We need a removable cover for a control cabinet that stands under a moving platform. Warm air from the drives, some 25 litres a second, leaves mainly through it.

The cabinet's rim is six-sided. Measured from its centre, three sides lie at 178 mm (60, 180 and 300 degrees) and three at 227 mm (0, 120 and 240 degrees). Flat lips run inward from the rim, to 162 mm on the first three and 194 mm on the others. The second set carries M4 nuts, 207 mm out and 62 mm either side of each side's middle, for thumb screws.

An M5 earth stud must be pressed in somewhere over the opening. Fingers must not reach the wiring. There is no load beyond handling, and we make 50 a year.

Air flow and finger safety together ask for many small holes. I use 5 mm holes in staggered rows, 10 mm apart, which opens 23 per cent of the field. The field stays within 156 and 190 mm of the centre, inside the lips at 162 and 194 mm, so no vent is covered. It holds about 1,100 holes, or 0.022 m², and even all 25 litres a second would leave at roughly 1.1 m/s.

That many equal holes suit a turret punch with one standard round tool, in 1.5 mm steel sheet. The same tool makes the six screw holes, since 5 mm also clears M4, and one vent takes the earth stud.

The outline is a flat hexagon, 177 and 225 mm from the centre to its sides. It lies 1 to 2 mm inside the rim, so no edge stands out. The lips support it on all six sides, and it needs no bends.

The part in build123d (millimetres):

```python
"""Lid."""

import math
from build123d import *

CORNERS, SIDES = (0, 120, 240), (60, 180, 300)
SHEET_T = 1.5
LID_LONG, LID_SHORT, LID_SCREW_R, LID_SCREW_S = 177, 225, 207, 62
VENT_D, VENT_PITCH, VENT_LONG, VENT_SHORT = 5, 10, 156, 190
UP = Vector(0, 0, 1)
SIN60 = math.sin(math.radians(60))


def at(angle, r, s, z=0):
    return Vector(r, s, z).rotate(Axis.Z, angle)


def pairs(angles, r, s):
    return [(p.X, p.Y) for p in (at(a, r, side * s) for a in angles for side in (-1, 1))]


def hexagon(long, short):
    """Corners of a triangle with its tips cut off, from the distances of its sides."""
    return pairs(SIDES, long, (short - long / 2) / SIN60)


def staggered(pitch, inside):
    rows = range(-30, 31)
    return [p for j in rows for i in rows if inside(*(p := (j * pitch * SIN60, (i + j % 2 / 2) * pitch)))]


LID_SCREWS = pairs(CORNERS, LID_SCREW_R, LID_SCREW_S)


def in_vent_field(x, y):
    return all(at(-a, x, y).X < reach - VENT_D / 2 for angles, reach in ((SIDES, VENT_LONG), (CORNERS, VENT_SHORT)) for a in angles)


VENTS = staggered(VENT_PITCH, in_vent_field)

holes = [(p, VENT_D) for p in VENTS + LID_SCREWS]
with BuildPart() as lid:
    extrude(Face(Wire.make_polygon(hexagon(LID_LONG, LID_SHORT)), [Wire.make_circle(d / 2, Plane((x, y, 0))) for (x, y), d in holes]), SHEET_T, UP)

result = lid.part
```
